A forestry crawler has an emergency stop button in the side of its engine guard. The button must be easy to hit with the palm, but branches must not tear it off, so it sits sunk behind a window.

Datum: the inner face of the side panel.

- The panel is 3 mm thick. Its window is 64 mm wide and 92 mm high.
- The button needs a 22.5 mm hole and clamps on at most 5 mm. Its 40 mm head rises 39 mm above its seat.
- The head's top should stand 15 to 30 mm proud of the panel's outer face.
- A ring nut, 29 mm across, is tightened from inside the guard.
- A blow of the palm: 200 N.
- Rain and dirt must not collect round the button.
- 20 a year.

The seat has to lie behind the panel by a fixed depth. I fold a shallow channel from 2 mm S235 and weld its two flanges to the panel's inner face.

The flanges are 14 mm high. With the 3 mm panel, the seat lies 17 mm behind the outer face, so the button's top stands 39 − 17 = 22 mm proud.

Inside, the channel is 76 mm wide: its flanges stand 6 mm outside the window's edges and leave the palm the whole opening. It is 100 mm long, 4 mm more than the window at top and bottom. Both ends are open, so water and needles fall through.

A blow of 200 N in the middle bends the seat with 200 N × 76 mm / 4 = 3.8 Nm. Across the hole that is 3.8 Nm / 52 mm³ = 73 MPa. The 2 mm sheet is also well inside what the button can clamp.

CAD program (build123d, mm):

```python
"""Stop bracket.

The origin is the hole's middle on the seat's front face, 14 mm behind the panel's inner face; y points up, z out of the guard.
"""

import math
from build123d import *

def sin(degrees):
    return math.sin(math.radians(degrees))


def cos(degrees):
    return math.cos(math.radians(degrees))


def tan(degrees):
    return math.tan(math.radians(degrees))


def step(point, angle, along, left=0):
    """The point so far along a heading, and so far to the left of it."""
    return (point[0] + along * cos(angle) - left * sin(angle), point[1] + along * sin(angle) + left * cos(angle))


BEND_R = {2: 3, 3: 4, 4: 5, 5: 7, 6: 14, 8: 18, 10: 24}  # inside bend radius by sheet thickness
STOP_WINDOW = (64, 92)
STOP_RECESS = 14
STOP_T = 2


def rounded(corners):
    """A face from corners (x, y) or (x, y, radius)."""
    points = [c[:2] for c in corners]
    if sum(a[0] * b[1] - a[1] * b[0] for a, b in zip(points, points[1:] + points[:1])) < 0:
        points.reverse()
    face = Face(Wire.make_polygon(points))
    for x, y, radius in (c for c in corners if len(c) == 3):
        face = face.fillet_2d(radius, [face.vertices().sort_by_distance((x, y, 0))[0]])
    return face


def heading(a, b):
    return math.degrees(math.atan2(b[1] - a[1], b[0] - a[0]))


def turns(points):
    """The angle turned to the left at each inner point of a line."""
    return [(heading(b, c) - heading(a, b) + 180) % 360 - 180 for a, b, c in zip(points, points[1:], points[2:])]


def shifted(points, left):
    """The line that runs parallel, so far to the left."""
    ways = [heading(a, b) for a, b in zip(points, points[1:])]
    return [step(p, way, -left * tan(turn / 2), left) for p, way, turn in zip(points, ways[:1] + ways, [0, *turns(points), 0])]


def folded(points, t, radius=None):
    """The section of a folded sheet that has one face on the points and lies to their left (t < 0: right)."""
    radius, other, bends = radius or BEND_R[abs(t)], shifted(points, t), turns(points)
    near = [(*p, radius + abs(t) * (turn * t > 0)) for p, turn in zip(points[1:], bends)]
    far = [(*p, radius + abs(t) * (turn * t < 0)) for p, turn in zip(other[1:], bends)]
    return rounded([points[0], *near, points[-1], other[-1], *far[::-1], other[0]])


def both(half):
    """A line mirrored about x = 0 from its right half: right end first."""
    return [*half, *[(-p[0], *p[1:]) for p in half[::-1]]]


half = STOP_WINDOW[0] / 2 + 6
with BuildPart() as bracket:
    with BuildSketch(Plane.XZ):
        add(folded(both([(half, STOP_RECESS), (half, 0)]), STOP_T))
    extrude(amount=STOP_WINDOW[1] / 2 + 4, both=True)
    Hole(11.25)  # 22 mm control gear

result = bracket.part
```
